We need the member that collects the torque of three planets and brings it out of a gearhead: 21.6 N m at most, up to 75 rpm, with 200 N sideways 17 mm ahead of the mounting face.

That face is x = 0, +x outward. The customer's hub wants a 1/2 inch shaft ending at x = 31.75, with a round-ended key 1/8 × 1/8 × 1 inch.

The planets are centred at x = -38.5 on a 14.4 mm radius. They are 15.6 mm across and 13 mm long with washers and float, and run on 5 × 20 mm ground pins. A sun 15.6 mm across enters from behind and ends at x = -32, against a thrust washer 16 mm across and 1 thick, with 0.25 mm of float. The ring gear's bore is 42.1 mm.

Two bearings of 17 mm bore have inner rings from x = -26.45 to -16.45 and from -15.05 to -5.05. A 0.3 mm shim and a 1 mm circlip follow, then a lip seal for 16 mm, up to x = 1.6. Make 1,000 a year, for life in grease.

Carrier and shaft are one piece, so no joint has to pass 21.6 N m. Under the keyway a 10.9 mm circle remains, and the torque loads it with 85 MPa. 42CrMo4 bar, bought tempered to 30 HRC, bears that and can be turned without a later quench of the whole part.

The head is 41 mm across and clears the ring by 0.55 mm all round. Three windows, 19 × 13 mm, let each planet slide in from the side with its washers. The pin holes are 0.02 mm tight and end at a shoulder 20.3 mm deep, which sets the pin's position. A 3 mm hole through the shoulder lets it be knocked out.

The diameters fall toward the tip: 17 for the bearings, 16 for the seal, 12.7 for the hub. The bearings therefore pass over the seal's land without scratching it. That land is induction-hardened and ground. A 0.8 mm fillet eases the last shoulder.

The part in build123d (millimetres):

```python
"""Output carrier, drawn about Z from its rear face: z = 0 is x = -49 in the brief, and +z is +x.
Constants that end in _X count from the motor's flange face, 112 mm behind the mounting face."""

import math
from build123d import *

PILOT_H = 1.6
EDGE = 0.3                      # broken edges
LEAD_IN = 0.5
BEARING_GRIP = 0.008            # k5 journals; the outer rings stand still and slide into H7 seats
PIN_GRIP = 0.02
OUTPUT_BEARING = (17, 35, 10)
ADAPTER_L = 40.5
INPUT_RING_L, OUTPUT_RING_L, FLANGE_T = 29.5, 29, 13
SEAM_X = ADAPTER_L + INPUT_RING_L
FLANGE_X = SEAM_X + OUTPUT_RING_L
OUTPUT_FACE_X = FLANGE_X + FLANGE_T
MODULE = 0.6
RING_TEETH = 72
OUTPUT_SUN = 24
PLANETS = 3
OUTPUT_PLANET = (RING_TEETH - OUTPUT_SUN) // 2
OUTPUT_ORBIT = MODULE * (OUTPUT_SUN + OUTPUT_PLANET) / 2
PIN_D = 5
OUTPUT_PIN_L = 20
PIN_SUNK = 0.3
KNOCK_OUT_D = 3                                     # through the shoulder at the bottom of each pin hole
CARRIER_D, WINDOW_R = 41, 3
OUTPUT_X, OUTPUT_L, OUTPUT_CHEEK = 63, 22, 4
OUTPUT_WINDOW, OUTPUT_BORE = (19, 13), 16.2
FRONT_THRUST = (8, 16, 1)
THRUST_FLOAT = 0.25
WAIST_D = CARRIER_D - 2 * LEAD_IN                   # between the cheeks; its flanks lead the planets in
INCH = 25.4
OUTPUT_SHAFT_D, OUTPUT_SHAFT_L = INCH / 2, 1.25 * INCH
SHAFT_ROOT = 0.8                                    # fillet in the shoulder's corner
KEY, KEY_DEPTH, KEY_END = (INCH / 8, INCH / 8, INCH), 1.8, 2  # ANSI B17.1 for a 1/2 inch bore; 96 MPa on its flank at peak torque
HUB_D, HUB_L = 21.5, 0.5
BEARING_WALL_L = 1.5
BEARING_SET = 0.05                                  # of each inner ring toward that wall: the pair is preloaded back to back
OUTPUT_SHIM = (17.1, 22, 0.3)
CIRCLIP, CIRCLIP_GROOVE_W, CIRCLIP_LAND = (16.2, 21, 1), 1.1, 1.5  # DIN 471, 17
LIP_SEAL = (16, 35, 5)
INNER_BEARING_X = OUTPUT_X + OUTPUT_L + HUB_L
OUTER_BEARING_X = INNER_BEARING_X + OUTPUT_BEARING[2] + BEARING_WALL_L
INNER_RINGS_X = (INNER_BEARING_X + BEARING_SET, OUTER_BEARING_X - BEARING_SET)
CIRCLIP_X = INNER_RINGS_X[1] + OUTPUT_BEARING[2] + OUTPUT_SHIM[2]
KEY_X = OUTPUT_FACE_X + OUTPUT_SHAFT_L - KEY_END - KEY[2] / 2


def polar(r, degrees):
    return r * math.cos(math.radians(degrees)), r * math.sin(math.radians(degrees))


def stepped(z, *steps, bore=False):
    """Points (diameter, z) of a shaft or bore that starts at z. A step is (diameter, end) or (diameter, end, chamfer);
    the chamfer breaks the corners of that step which stand out."""
    points, way = [], 1 if bore else -1
    for k, (d, end, *edge) in enumerate(steps):
        edge = edge[0] if edge else EDGE
        before, after = (not 0 <= n < len(steps) or way * (steps[n][0] - d) > 2 * edge for n in (k - 1, k + 1))
        points += [(d + 2 * way * edge, z), (d, z + edge)] if before and edge else [(d, z)]
        points += [(d, end - edge), (d + 2 * way * edge, end)] if after and edge else [(d, end)]
        z = end
    return points


def half_section(outside, inside=None):
    """The face that is revolved, between two profiles that both run toward +z."""
    inside = inside or [(0, outside[0][1]), (0, outside[-1][1])]
    with BuildSketch(Plane.XZ) as section:
        with BuildLine():
            Polyline([(d / 2, z) for d, z in outside + inside[::-1]], close=True)
        make_face()
    return section.sketch


def band(d0, d1, z0, z1):
    """The half section of a plain ring or a groove."""
    return half_section([(d1, z0), (d1, z1)], [(d0, z0), (d0, z1)])


PLANET_ANGLES = [k * 360 / PLANETS for k in range(PLANETS)]


def carrier_windows(window, cheek):
    """The three windows that the planets slide into, each sketched at the axis and facing outward."""
    with BuildSketch(*(Plane((0, 0, cheek + window[1] / 2), (*polar(1, a + 90), 0), (*polar(1, a), 0)) for a in PLANET_ANGLES)) as windows:
        RectangleRounded(*window, WINDOW_R)
    return windows.sketch


def pin_places(orbit):
    return [polar(orbit, a) for a in PLANET_ANGLES]


def waist(cheek, window):
    """The profile of the shallow groove round a carrier."""
    z0, z1 = cheek, cheek + window[1]
    return [(CARRIER_D, z0 - LEAD_IN), (WAIST_D, z0), (WAIST_D, z1), (CARRIER_D, z1 + LEAD_IN)]


OUTPUT_WAIST = waist(OUTPUT_CHEEK, OUTPUT_WINDOW)
PIN_HOLE = PIN_D - PIN_GRIP
SHOULDER_Z = OUTPUT_FACE_X + PILOT_H - OUTPUT_X
JOURNAL_END = CIRCLIP_X + CIRCLIP[2] + CIRCLIP_LAND - OUTPUT_X
OUTPUT_OUTSIDE = stepped(0, (CARRIER_D, OUTPUT_L), (HUB_D, INNER_RINGS_X[0] - OUTPUT_X, 0), (OUTPUT_BEARING[0] + BEARING_GRIP, JOURNAL_END),
                         (LIP_SEAL[0], SHOULDER_Z, LEAD_IN), (OUTPUT_SHAFT_D, OUTPUT_FACE_X + OUTPUT_SHAFT_L - OUTPUT_X, LEAD_IN))
OUTPUT_GROOVE = (CIRCLIP[0], CIRCLIP_X + CIRCLIP[2] - CIRCLIP_GROOVE_W - OUTPUT_X, CIRCLIP_X + CIRCLIP[2] - OUTPUT_X)
OUTPUT_BORE_L = OUTPUT_CHEEK + OUTPUT_WINDOW[1] + FRONT_THRUST[2] + THRUST_FLOAT

with BuildPart() as carrier:
    revolve(half_section([*OUTPUT_OUTSIDE[:2], *OUTPUT_WAIST, *OUTPUT_OUTSIDE[2:]]), Axis.Z)
    fillet(carrier.edges().filter_by(GeomType.CIRCLE).filter_by(lambda e: abs(e.radius - OUTPUT_SHAFT_D / 2) < 1e-4).sort_by(Axis.Z)[0], SHAFT_ROOT)
    revolve(band(CIRCLIP[0], CARRIER_D, *OUTPUT_GROOVE[1:]), Axis.Z, mode=Mode.SUBTRACT)
    with Locations(Plane.YX):
        CounterSinkHole(OUTPUT_BORE / 2, OUTPUT_BORE / 2 + EDGE, OUTPUT_BORE_L, 90)
    extrude(carrier_windows(OUTPUT_WINDOW, OUTPUT_CHEEK), CARRIER_D, mode=Mode.SUBTRACT)
    with Locations(Plane.YX), Locations(*((y, x) for x, y in pin_places(OUTPUT_ORBIT))):
        CounterBoreHole(KNOCK_OUT_D / 2, PIN_HOLE / 2, PIN_SUNK + OUTPUT_PIN_L, OUTPUT_L)
    with BuildSketch(Plane((0, OUTPUT_SHAFT_D / 2 - KEY_DEPTH, KEY_X - OUTPUT_X), (0, 0, 1), (0, 1, 0))):
        SlotOverall(KEY[2], KEY[0])
    extrude(amount=KEY[1], mode=Mode.SUBTRACT)

result = carrier.part
```
